Slit rubber pads hold a robot's cables at two places, so that twist and pull don't travel further. This part presses such a pad on its seat. Positions are from the pad's centre.

- Pad: 62 x 24 mm, corners of 6 mm radius, 6 mm thick. It must be squeezed to about 5.1 mm, evenly enough to close its slits.
- Seat: flat, with a window of 36 x 17 mm under the pad and an M4 thread 25 mm to each side.
- Up to five cables of 6 to 9 mm pass through the window. Plugs of 14 x 10 mm must pass too, before the pad goes on.
- It sits inside the arm or behind its shoulder, in dust and some spray.
- Each robot has two: 400 a year.

Two screws must squeeze a pad 62 mm long by 15%, so the piece has to be stiff between them. Its outline matches the pad and its opening matches the seat's window, 36 x 17 mm. The rubber is then backed on both sides of the same edge, and the plugs pass.

That leaves rails only 3.5 mm wide beside the opening. In S355 steel they are about three times as stiff as in aluminium of the same section, so I take steel, 3 mm thick. At the ends 13 mm of width remains round each 4.5 mm screw hole.

A laser cuts the frame flat, with no bends. The opening's corners have 3 mm radius. Tumbling breaks the edges, because cables lie against them, and paint keeps off rust.

CAD program (FreeCAD, mm):

```python
"""Grip frame."""

import FreeCAD as App
import Part
from FreeCAD import Vector

CLEARANCE = {3: 3.4, 4: 4.5, 5: 5.5, 6: 6.6, 8: 9, 10: 11, 12: 13.5}
GRIP_L = 62
GRIP_W = 24
GRIP_R = 6
GRIP_FRAME_T = 3
GRIP_WINDOW, GRIP_SPOTS = (36, 17, 3), [(-25, 0), (25, 0)]


def rounded_block(length, width, radius):
    block = Part.makeBox(length, width, GRIP_FRAME_T, Vector(-length / 2, -width / 2, 0))
    corners = [
        e for e in block.Edges
        if e.BoundBox.ZLength > GRIP_FRAME_T / 2
    ]
    return block.makeFillet(radius, corners)


def grip_blank():
    blank = rounded_block(GRIP_L, GRIP_W, GRIP_R)
    holes = [
        Part.makeCylinder(CLEARANCE[4] / 2, GRIP_FRAME_T, Vector(x, y, 0))
        for x, y in GRIP_SPOTS
    ]
    return blank.cut(holes)


frame = grip_blank().cut(rounded_block(*GRIP_WINDOW))

result = frame
Part.show(result)
```
